A motor-driver chip sheds its heat through its circuit board, which stands 5 mm off an aluminium bracket. This part fills that gap. Each controller has four, so 2000 a year.

- Heat: 2 W, with no more than 10 K lost across the gap.
- Contact: centred 2 mm above the board's centre.
- Keep clear of the board's posts, 4.2 mm in diameter, at 19 mm to either side of the centre line.
- The board's copper is live at up to 26.4 V and the bracket is earthed.
- It must touch both faces in spite of small errors in the gap, without bowing the board.
- Air around it reaches 40 °C.

A 5 mm gap is too wide for grease, and a metal block would short the board, so a soft insulating filler suits it: ceramic-filled silicone, 3 W/mK.

The pad is 26 x 18 mm. Across the closed gap it loses 2 W x 0.005 m / (3 x 0.000468 m²) = 7 K, inside the 10 K allowed. It is 6 mm thick when free, so the board's screws squeeze it by 1 mm. That takes up errors in the gap and keeps both faces wetted.

Its short sides lie 13 mm from the centre line, 3.9 mm short of the posts, which leaves room to bulge. A plain rectangle with 1 mm corners is cut from strip by a steel-rule die, with little waste.

The model, in FreeCAD:

```python
"""Thermal pad."""

import FreeCAD as App
import Part
from FreeCAD import Vector

CORNER_R = 1
PAD_L = 26
PAD_W = 18
PAD_T = 6

pad = Part.makeBox(PAD_L, PAD_W, PAD_T, Vector(-PAD_L / 2, -PAD_W / 2, 0))
corners = [
    e for e in pad.Edges
    if e.BoundBox.ZLength > PAD_T / 2
]
result = pad.makeFillet(CORNER_R, corners)

Part.show(result)
```
